- Closes the narrow gap left at each end of a row of amplifier fronts, so that the fans' air rises between the cards and does not escape forwards.
- Datum: the gap's outer pitch line, at mid-height. The gap is two pitches of 5.08 mm wide, 10.16 mm, and runs over two tiers of cards.
- Front height to IEC 60297-3 for 6 units: 261.85 mm.
- The outermost cage rails have M2.5 threads 127.925 mm above and below the datum. They lie midway between pitch lines, so at 2.54 and 7.62 mm.
- Neighbouring fronts fill their slots to within 0.2 mm of the pitch line.
- Load: air pressure under 80 Pa, 80 × 0.010 × 0.262 = 0.2 N.
- Needed: one for each end, 80 a year.

With 0.2 N of air on it, this strip only has to fill the gap and stay straight. It is cut by laser from 2.28 mm 5052-H32, tumbled and powder-coated. No tooling is justified at 80 a year.

It is 9.76 mm wide, which leaves 0.2 mm to the pitch line on each side. One strip covers both tiers, so two screws do instead of four.

The screws cannot sit on the strip's centreline. That lies on a pitch line, and the rails are threaded only between pitch lines. Both holes are therefore 2.54 mm from the outer pitch line. At 2.9 mm diameter they leave 0.9 mm of metal at the edge, less than the sheet's thickness, so they are drilled and not cut by laser.

Turned end for end, the same strip closes the gap at the other end of the row.

CAD program (CadQuery, mm):

```python
"""Blank 2 HP."""

import cadquery as cq

PANEL = 2.28
CLEAR = {2: 2.4, 2.5: 2.9, 3: 3.4, 4: 4.5, 5: 5.5, 6: 7, 8: 9, 10: 11, 12: 14, 16: 18}  # clearance holes by thread
U = 44.45
HP = 5.08
ROW = 122.5 / 2  # screw rows of a 3 U tier
FRONT_H = {3: 128.5, 6: 261.85}
FRONT_ROW = {3: ROW, 6: ROW + 1.5 * U}
FRONT_GAP = 0.4


def front_screws(pitches, units):
    columns = [0.5 * HP] if pitches < 4 else [1.5 * HP] if pitches < 10 else [1.5 * HP, (pitches - 1.5) * HP]
    return [(x, end * FRONT_ROW[units]) for x in columns for end in (-1, 1)]


pitches = 2
units = 6

panel = (
    cq.Workplane("XZ")
    .moveTo(pitches * HP / 2, 0)
    .rect(pitches * HP - FRONT_GAP, FRONT_H[units])
    .pushPoints(front_screws(pitches, units))
    .circle(CLEAR[2.5] / 2)
    .extrude(PANEL)
)

result = panel
```
